Design the body that carries steering force from an adjusting sleeve to a ball joint. The datum is the ball's centre, with z toward the steering arm.
- Sleeve: 11/16-18 internal thread, needing 60 mm plus an 8.5 mm locknut. Its axis is 82° from +z, and our thread ends 195.5 mm along it.
- Inside: a pressed seat ring, 35.54 diameter, 24 bore, z -4 to 9, front corner chamfered 1.4; a sliding ring, 35.9 diameter, back to z -13.44; a cover, 38.7 × 2.5, front face at z -13.5, held for good against 1.1 kN.
- Ball: 27.94. Its neck, 13 at the ball, flares 5° a side. It tilts 25° every way, stops flat on this body and must never pull out.
- Outside: a boot ring, bore 41.9 H8, seats at z 8.5; the boot seals up to z 13.
The load is 5 kN along the sleeve, on salted roads. 100,000 a year.

A fracture here loses the steering, so cup, neck and shank are one drop forging in 42CrMo4, parted through the shank's axis with 4° of draft. The neck cranks 8° at 47 mm from the centre, which brings the shank to the sleeve's angle. Its axis then passes 6.5 mm from the ball's centre. At the thread's 15.7 mm root, 5 kN gives 26 MPa of pull and 86 MPa of bending.

The pocket is turned from the back, 36 mm for the sliding ring and 35.5 mm for the pressed one, so pressing does not score the sliding bore. The mouth's bevel is 30°, the 25° tilt plus the neck's 5°, so the neck lands flat. Its 24.0 mm throat is 3.9 mm smaller than the ball.

A 1.6 mm rim, rolled 2.2 mm inward, holds the cover with no thread to loosen. The spigot is 42 mm, 0.1 over the boot ring's bore. The thread is 72 mm long.

The model, in FreeCAD:

```python
"""Housing. With its rim rolled over the cover plate, or still upright."""

import FreeCAD as App
import Part
from FreeCAD import Vector
from math import cos, radians, sin, sqrt, tan

SHANK_THREAD = 17.46
SHANK_D, SHANK_L, SHANK_TURNED_L, SHANK_CHAMFER, SHANK_RAMP = 19, 149, 74, 1.2, 25
CRANK, CRANK_X = 8, -47
SHANK_END = App.Placement(Vector(CRANK_X, 0, 0), App.Rotation(Vector(0, 1, 0), CRANK)) * App.Placement(
    Vector(-SHANK_L, 0, 0), App.Rotation(Vector(0, 1, 0), 90)
)  # z runs toward the cup
NECK = [(CRANK_X, 21, 18.2, 0.6), (-39, 26, 16.8, 0.75), (-31, 31.6, 15.4, 0.9), (-23, 37.2, 14.4, 0.95), (-15, 42.6, 14, 0.95), (-7, 47.6, 14, 0.95)]
NECK_ROUND_AT, NECK_BLEND = [SHANK_L - back for back in (24, 19, 14, 8)], 3
CUP_D, CUP_BACK, CUP_CHAMFER, CUP_CROWN, DRAFT = 51, -16, 0.5, 15, 4
SEAM_W, SEAM_H = 2.4, 0.2  # trimmed flash line
SHOULDER_Z, SHOULDER_D = 8.5, 62
CUP_FRONT, SPIGOT_D, SPIGOT_CHAMFER = 13, 42, 0.5  # press seat of the boot's ring
POCKET_D, POCKET_FLOOR, POCKET_CORNER = 36, 9, 1
FIXED_D, FIXED_FACE, LEAD_IN = 35.5, -4, 0.5  # a smaller press seat, so that pressing doesn't score the sliding bore
STEP_D, STEP_Z = 39, -13.5  # seat of the cover plate
RIM_T, RIM_REACH, RIM_EDGE, RIM_UPRIGHT = 1.6, 2.2, 1, -19.5  # rolled over the cover plate
TILT, MOUTH_BEVEL, MOUTH_LAND = 25, 30, 1
FORGE_STOCK, FORGE_EDGE = 1.5, 2.5
SEAT_D = 28
BALL_PLAY = 0.06
BALL_D = SEAT_D - BALL_PLAY
WAIST_D = 13
WAIST_FLARE = MOUTH_BEVEL - TILT  # at full tilt the waist lies flat on the mouth's bevel
WAIST_APEX = sqrt(BALL_D**2 - WAIST_D**2) / 2 - WAIST_D / 2 / tan(radians(WAIST_FLARE))
MOUTH_D = round(2 * (CUP_FRONT * tan(radians(MOUTH_BEVEL)) - WAIST_APEX * sin(radians(WAIST_FLARE)) / cos(radians(MOUTH_BEVEL))), 1)
THROAT_D = MOUTH_D - 2 * (CUP_FRONT - POCKET_FLOOR - MOUTH_LAND) * tan(radians(MOUTH_BEVEL))
PLATE_T = 2.5
PLATE_BACK = STEP_Z - PLATE_T


def slope(angle):
    return tan(radians(angle))


def turned(corners):
    """A solid turned about z from (x, z) or (x, z, fillet radius) corners, the first one sharp."""
    points = [Vector(x, 0, z) for x, z, *_ in corners]
    points.append(points[0])
    edges, last = [], points[0]
    for i in range(1, len(corners)):
        corner, radius = points[i], corners[i][2] if len(corners[i]) > 2 else 0
        if radius:
            back = (points[i - 1] - corner).normalize()
            ahead = (points[i + 1] - corner).normalize()
            half = back.getAngle(ahead) / 2
            start = corner + back * (radius / tan(half))
            middle = corner + (back + ahead).normalize() * (radius / sin(half) - radius)
            end = corner + ahead * (radius / tan(half))
            edges.append(Part.LineSegment(last, start).toShape())
            edges.append(Part.Arc(start, middle, end).toShape())
            last = end
        else:
            edges.append(Part.LineSegment(last, corner).toShape())
            last = corner
    edges.append(Part.LineSegment(last, points[0]).toShape())
    return Part.Face(Part.Wire(edges)).revolve(Vector(0, 0, 0), Vector(0, 0, 1), 360)


def neck_section(location, width, thickness, fullness=0.552, draft=0):
    """A circle at the shank, nearly a drafted rectangle at the cup."""
    w, t = width / 2, thickness / 2
    edges = []
    for i, j in ((1, 1), (1, -1), (-1, -1), (-1, 1)):
        points = [(0, j * w), (i * t * fullness, j * (w - t * fullness * slope(draft))), (i * t, j * w * fullness), (i * t, 0)]
        curve = Part.BezierCurve()
        curve.setPoles([location.multVec(Vector(x, y, 0)) for x, y in points[::i * j]])  # head to tail around the section
        edges.append(curve.toShape())
    return Part.Wire(edges)


def flash_line():
    """The low band that trimming leaves along the cranked parting."""
    tip_x, tip_z = SHANK_END.Base.x, SHANK_END.Base.z
    edge = [Vector(SHANK_END.multVec(Vector(0, 0, z)).x, SHANK_D / 2 + SEAM_H, 0) for z in NECK_ROUND_AT]
    edge += [Vector(x, width / 2 + SEAM_H, 0) for x, width, *_ in NECK]
    spline = Part.BSplineCurve()
    spline.interpolate(edge)
    start = Vector(tip_x + 1, 0, 0)
    outline = Part.Face(Part.Wire([
        Part.LineSegment(start, Vector(tip_x + 1, edge[0].y, 0)).toShape(),
        Part.LineSegment(Vector(tip_x + 1, edge[0].y, 0), edge[0]).toShape(),
        spline.toShape(),
        Part.LineSegment(edge[-1], Vector(0, 0, 0)).toShape(),
        Part.LineSegment(Vector(0, 0, 0), start).toShape(),
    ]))
    side = outline.extrude(Vector(0, 0, CUP_D)).fuse(outline.extrude(Vector(0, 0, -CUP_D)))
    band = side.fuse(side.mirror(Vector(0, 0, 0), Vector(0, 1, 0)))
    band = band.fuse(Part.makeCylinder(CUP_D / 2 + SEAM_H, 2 * CUP_D, Vector(0, 0, -CUP_D)))

    parting = [(tip_x, tip_z), (CRANK_X, 0), (CUP_D, 0)]
    points = [Vector(x, -CUP_D, z - SEAM_W / 2) for x, z in parting]
    points += [Vector(x, -CUP_D, z + SEAM_W / 2) for x, z in parting[::-1]]
    layer = Part.Face(Part.makePolygon(points + points[:1])).extrude(Vector(0, 2 * CUP_D, 0))
    return band.common(layer)


def forged_body():
    """Cup, neck and shank before any cutting."""
    r, back, front = CUP_D / 2, RIM_UPRIGHT - FORGE_STOCK, CUP_FRONT + FORGE_STOCK
    sections = [neck_section(SHANK_END * App.Placement(Vector(0, 0, z), App.Rotation()), SHANK_D, SHANK_D) for z in NECK_ROUND_AT]
    sections += [
        neck_section(App.Placement(Vector(x, 0, 0), App.Rotation(Vector(0, 1, 0), 90)), *sizes, DRAFT) for x, *sizes in NECK
    ]
    ends = [(r - abs(z) * slope(DRAFT), z) for z in (back, front)]
    cup = turned([(0, back), (*ends[0], FORGE_EDGE), (r, 0, CUP_CROWN), (*ends[1], FORGE_EDGE), (0, front)])
    neck = Part.makeLoft(sections, True, False, False, 8)
    shank = Part.Face(neck_section(SHANK_END, SHANK_D, SHANK_D)).extrude(
        SHANK_END.Rotation.multVec(Vector(0, 0, NECK_ROUND_AT[0]))
    )
    body = cup.fuse(neck)
    # only the joint of neck and cup lies wholly in this box
    box = App.BoundBox(-CUP_D, -CUP_D, -CUP_D, 0, CUP_D, CUP_D)
    body = body.makeFillet(NECK_BLEND, [edge for edge in body.Edges if box.isInside(edge.BoundBox)])
    return body.fuse(shank).fuse(flash_line())


rolled = True

step, rim, spigot, thread = STEP_D / 2, STEP_D / 2 + RIM_T, SPIGOT_D / 2, SHANK_THREAD / 2

housing = forged_body().cut(Part.makeCylinder(CUP_D, CUP_D, Vector(0, 0, CUP_BACK - CUP_D)))
back_face = min(housing.Faces, key=lambda face: face.CenterOfMass.z)
housing = housing.makeChamfer(CUP_CHAMFER, back_face.Edges)

pocket = turned([
    (0, CUP_BACK), (step, CUP_BACK), (step, STEP_Z), (POCKET_D / 2, STEP_Z), (POCKET_D / 2, FIXED_FACE),
    (FIXED_D / 2, FIXED_FACE + LEAD_IN), (FIXED_D / 2, POCKET_FLOOR, POCKET_CORNER), (THROAT_D / 2, POCKET_FLOOR),
    (THROAT_D / 2, POCKET_FLOOR + MOUTH_LAND), (MOUTH_D / 2, CUP_FRONT), (0, CUP_FRONT),
])
housing = housing.cut(pocket)

boot_seat = turned([
    (0, CUP_FRONT), (spigot - SPIGOT_CHAMFER, CUP_FRONT), (spigot, CUP_FRONT - SPIGOT_CHAMFER),
    (spigot, SHOULDER_Z), (SHOULDER_D / 2, SHOULDER_Z), (SHOULDER_D / 2, 2 * CUP_FRONT), (0, 2 * CUP_FRONT),
])
housing = housing.cut(boot_seat)

inner, top = (step - RIM_REACH, PLATE_BACK - RIM_T) if rolled else (step, RIM_UPRIGHT)
closure = turned([(inner, PLATE_BACK), (inner, top), (rim, top, RIM_EDGE if rolled else 0), (rim, PLATE_BACK)])
housing = housing.fuse(closure)

shank_turning = turned([
    (thread - SHANK_CHAMFER, 0), (SHANK_D, 0), (SHANK_D, SHANK_TURNED_L + (SHANK_D - thread) / slope(SHANK_RAMP)),
    (thread, SHANK_TURNED_L), (thread, SHANK_CHAMFER),
])
shank_turning.Placement = SHANK_END
housing = housing.cut(shank_turning)

result = housing
Part.show(result)
```
